The outer end of a robot's shoulder actuator needs a plate that carries the angle sensor, centred on the shaft. All heights are from the actuator cover's flat face, which is 350 mm across.

The cover has a boss 161.9 across and 12 high, and six M8 threads, 16 deep, on a 226 circle, the first at 30 deg. Twelve M20 screw heads, 30 across, stand on a 312 circle. The 100 mm shaft turns inside the boss and ends at 17.

The sensor's seat must lie at 33. The sensor has a 30 mm pilot, a flange 90 across, three M4 screws on a 78 circle, and a stub with a 16 mm collar that reaches down to the shaft. A round cap covers it: 130 outside, with a socket 112 across and 12.5 deep, held by set screws from the side.

There is no oil pressure here, only knocks and dirt. 250 a year.

Everything here is concentric, so the plate is turned in C45, in two chuckings, and then drilled. What matters is that the sensor runs true with the shaft: a 162 mm recess sits over the cover's boss, and a 30.06 mm bore takes the sensor's pilot.

The recess is 12.5 deep over a 12 mm boss, so the plate seats on the cover's face and not on the boss. Inside it, a 134 mm room goes on to 19, which leaves 2 mm above the turning shaft. From there to the sensor's seat at 33 remains a 14 mm floor, enough for blind M4 threads.

The sensor's flange lies in a 96 mm recess. Round that stands a spigot, 111.94 across and 12 high, for the cap, so the cap comes off without disturbing the sensor. The rim is 275 across, which clears the M20 heads by 3.5 mm, and 26 thick, and sinks the M8 heads 12 mm.

CAD program (FreeCAD, mm):

```python
"""End plate."""

import math
import FreeCAD as App
import Part
from FreeCAD import Vector

PILOT = 0.06
LEAD = 1
MAIN_WIDTH = 152
MAIN_COVER_THICK, MAIN_COVER_LIP_AT = 60, 72
MAIN_PILOT = 162
MAIN_FACE = MAIN_WIDTH / 2 + MAIN_COVER_THICK
MAIN_PROUD = MAIN_COVER_LIP_AT - MAIN_COVER_THICK
MAIN_RECESS, MAIN_JOURNAL_END = MAIN_PROUD + 0.5, MAIN_FACE + MAIN_PROUD + 5
SLEEVE_WAY = 130
UNIT_FLANGE = 90
UNIT_CIRCLE = 78
UNIT_PILOT = 30
UNIT_GAP = 16
CAP_SPIGOT = 112
CAP_SPIGOT_HIGH = 12
END_PLATE_D, END_PLATE_THICK, END_STEP_D, END_PLATE_HIGH, END_CIRCLE = 275, 26, 175, 38, 226
UNIT_SEAT, END_ROOM = MAIN_JOURNAL_END + UNIT_GAP - MAIN_FACE, MAIN_PROUD + 7
M8_CLEAR, M8_COUNTERBORE, M8_SINK = 9, 15, 12
M4, M4_DRILL, M4_THREAD, M4_DEPTH = 4, 3.3, 8, 11


def tan(degrees):
    return math.tan(math.radians(degrees))


def polar(radius, degrees):
    return radius * math.cos(math.radians(degrees)), radius * math.sin(math.radians(degrees))


def bolt_circle(d, count, start=0):
    return [polar(d / 2, start + 360 * k / count) for k in range(count)]


def section(*corners):
    """The half section of a round piece, from (diameter, z) or (diameter, z, chamfer)."""
    places = [Vector(c[0] / 2, 0, c[1]) for c in corners]
    points = []
    for k, corner in enumerate(corners):
        p = places[k]
        if len(corner) > 2:
            for q in (places[k - 1], places[(k + 1) % len(places)]):
                points.append(p + (q - p).normalize() * corner[2])
        else:
            points.append(p)
    return Part.Face(Part.makePolygon(points + points[:1]))


def turned(face):
    """The round solid of a half section."""
    solid = face.revolve(Vector(0, 0, 0), Vector(0, 0, 1), 360)
    if solid.Volume < 0:
        solid.reverse()
    return solid


def drill(part, cutter, level, points):
    """Cuts a pattern of holes into a face that looks up."""
    return part.cut([cutter.translated(Vector(x, y, level)) for x, y in points])


END_SCREWS_AT = bolt_circle(END_CIRCLE, 6, 30)
UNIT_SCREWS_AT = bolt_circle(UNIT_CIRCLE, 3, 90)
UNIT_RECESS = UNIT_FLANGE + 6


def cap_spigot(face):
    """The corners of the spigot that stands on a plate's face, from the outside in."""
    d, top = CAP_SPIGOT - PILOT, face + CAP_SPIGOT_HIGH
    return [(d, face), (d, top, LEAD), (UNIT_RECESS, top, 0.5)]


def end_plate_section():
    return section((MAIN_PILOT, 0, LEAD), (END_PLATE_D, 0, LEAD), (END_PLATE_D, END_PLATE_THICK, 2), (END_STEP_D, END_PLATE_THICK), (END_STEP_D, END_PLATE_HIGH, 2),
                   *cap_spigot(END_PLATE_HIGH), (UNIT_RECESS, UNIT_SEAT), (UNIT_PILOT + PILOT, UNIT_SEAT, 0.5), (UNIT_PILOT + PILOT, END_ROOM), (SLEEVE_WAY + 4, END_ROOM),
                   (SLEEVE_WAY + 4, MAIN_RECESS), (MAIN_PILOT, MAIN_RECESS))


cover_screw = turned(section((0, 1), (M8_COUNTERBORE, 1), (M8_COUNTERBORE, -M8_SINK), (M8_CLEAR, -M8_SINK),
                             (M8_CLEAR, -END_PLATE_THICK - 0.5), (0, -END_PLATE_THICK - 0.5)))
unit_screw = turned(section((0, 1), (M4, 1), (M4, -M4_THREAD), (M4_DRILL, -M4_THREAD),
                            (M4_DRILL, -M4_DEPTH), (0, -M4_DEPTH - M4_DRILL / 2 / tan(59))))

plate = turned(end_plate_section())
plate = drill(plate, cover_screw, END_PLATE_THICK, END_SCREWS_AT)
plate = drill(plate, unit_screw, UNIT_SEAT, UNIT_SCREWS_AT)

result = plate
Part.show(result)
```
